- Job: carries a motor's magnet ring and a slipping brake on the hollow input shaft of a robot joint, at up to 3,030 rpm.
- Datum: the upper face of the shaft's rear bearing. The hub stops on its inner ring, 25 bore and 28.8 mm outside; the housing's hole just above is 34.6 mm wide.
- Shaft: 25.0 mm up to height 7.0, then 23.98 mm.
- Magnet ring: bore 51 mm, from 9.5 to 32.5.
- Brake stack: wave spring for a 35 mm shaft, its foot at 33.9, pushing up with 190 N; washer from 38.7; star (bore 35.1) from 39.5; washer from 40.3; DIN 471 circlip 35 × 1.5 from 41.1.
- The washers turn with the hub: their bores are 35.16 mm with two flats 33.56 apart.
- An encoder ring on the shaft starts at 45.0 and needs 0.5 mm of room below it.
- Brake torque: up to 2.8 N m.
- Dry and free of oil. 18,000 a year.

Every surface but two flats is round about one axis, so the hub is turned from 7075-T6 bar, the flats are milled, and it is anodised. It weighs about 140 g; steel would weigh nearly three times as much and add inertia to a fast shaft.

The 24 mm bore is a hand slide fit for retaining compound. Over 37 mm of length, 2.8 N m puts under 0.1 MPa on the bond, so no key is needed. A 28.7 mm nose, relieved to 25.2 mm inside, clears the thicker part of the shaft and touches only the bearing's inner ring.

A 2 mm rim locates the magnet ring, whose seat is 50.95 mm for a thin glue line. Above it the hub steps down to 34.95 mm, and the step is the spring's seat. Two flats, 33.4 mm apart, drive the washers while the star runs free on the round parts. The circlip's groove is 33 mm in diameter and 1.6 wide. The hub ends at 44.5, which leaves the encoder ring its 0.5 mm.

The part in FreeCAD (millimetres):

```python
"""Large rotor hub. The brief's datum, the upper face of the rear bearing, lies at z = -18.5 here; up is +z."""

import FreeCAD as App
import Part
from FreeCAD import Vector
from math import dist

LEAD = 0.5  # lead-in chamfer
BOND = 0.025

STAR_T = 0.8
FRICTION_T = 0.8
WAVE_H = 4.8
HUB_FLAT = 0.8
HUB_FLAT_Z = -2
RING_Z = 5.5
MOTOR_RING_SET = 0.5


class Module:
    """Sizes that follow from a joint's listed ones."""

    def __init_subclass__(s):
        s.rear_z = s.web - 1.5 - s.bearing[2]
        s.hub_top = s.star + RING_Z - MOTOR_RING_SET
        s.hub_r = s.bearing[0] / 2 - 0.5  # the shaft's seat for rotor hub and motor encoder ring


class Large(Module):
    # strain wave gear size 25, hat type
    web = -17
    # input shaft: bore, outside and width of bearing
    bearing = 25, 37, 7
    # frameless motor 85 x 23
    rotor_r, stack_z = 25.5, -9
    # brake
    star, star_seat_r, groove_r = 21, 17.5, 16.5


def broken(points):
    """The corners of an outline; a third number chamfers that corner."""
    corners = []
    for k, p in enumerate(points):
        ends = (points[k - 1], points[(k + 1) % len(points)]) if len(p) > 2 else ()
        corners += [tuple(p[i] + (q[i] - p[i]) * p[2] / dist(p[:2], q[:2]) for i in (0, 1)) for q in ends] or [p]
    return corners


def outline(points):
    corners = [Vector(x, 0, z) for x, z in broken(points)]
    return Part.Face(Part.makePolygon(corners + corners[:1]))


def ring(inner, outer, low, high):
    return [(inner, low), (outer, low), (outer, high), (inner, high)]


def clip_z(s):
    return s.star + STAR_T + FRICTION_T - 0.1


def rotor_hub_profile(s):
    """It slides onto the shaft by hand, with retaining compound. Its nose stops on the rear bearing's inner ring, and so locates the shaft both ways."""
    seat, low, top, end = s.bearing[0] / 2, s.stack_z - 2, s.hub_top, s.rear_z + s.bearing[2]
    nose, rotor, star, spring = seat + 0.155 * (s.bearing[1] - s.bearing[0]), s.rotor_r - BOND, s.star_seat_r - BOND, s.star - FRICTION_T - WAVE_H
    return [(s.hub_r, low, 0.3), (seat + 0.1, low), (seat + 0.1, end), (nose, end), (nose, low), (rotor + 2, low, 0.3), (rotor + 2, s.stack_z),
            (rotor, s.stack_z), (rotor, spring, 0.3), (star, spring), (star, top, LEAD), (s.hub_r, top, 0.3)]


s = Large
origin, axis = Vector(0, 0, 0), Vector(0, 0, 1)

part = outline(rotor_hub_profile(s)).revolve(origin, axis, 360)
groove = outline(ring(s.groove_r, s.star_seat_r, clip_z(s), clip_z(s) + s.clip_t + 0.1)) if hasattr(s, "clip_t") else outline(ring(s.groove_r, s.star_seat_r, clip_z(s), clip_z(s) + 1.5 + 0.1))
part = part.cut(groove.revolve(origin, axis, 360))  # DIN 471

# two flats drive the friction washers
flat = Part.makeBox(2, 2 * s.star_seat_r, RING_Z - HUB_FLAT_Z,
                    Vector(s.star_seat_r - HUB_FLAT, -s.star_seat_r, s.star + HUB_FLAT_Z))
for angle in (0, 180):
    part = part.cut(flat.rotated(origin, axis, angle))

result = part
Part.show(result)
```
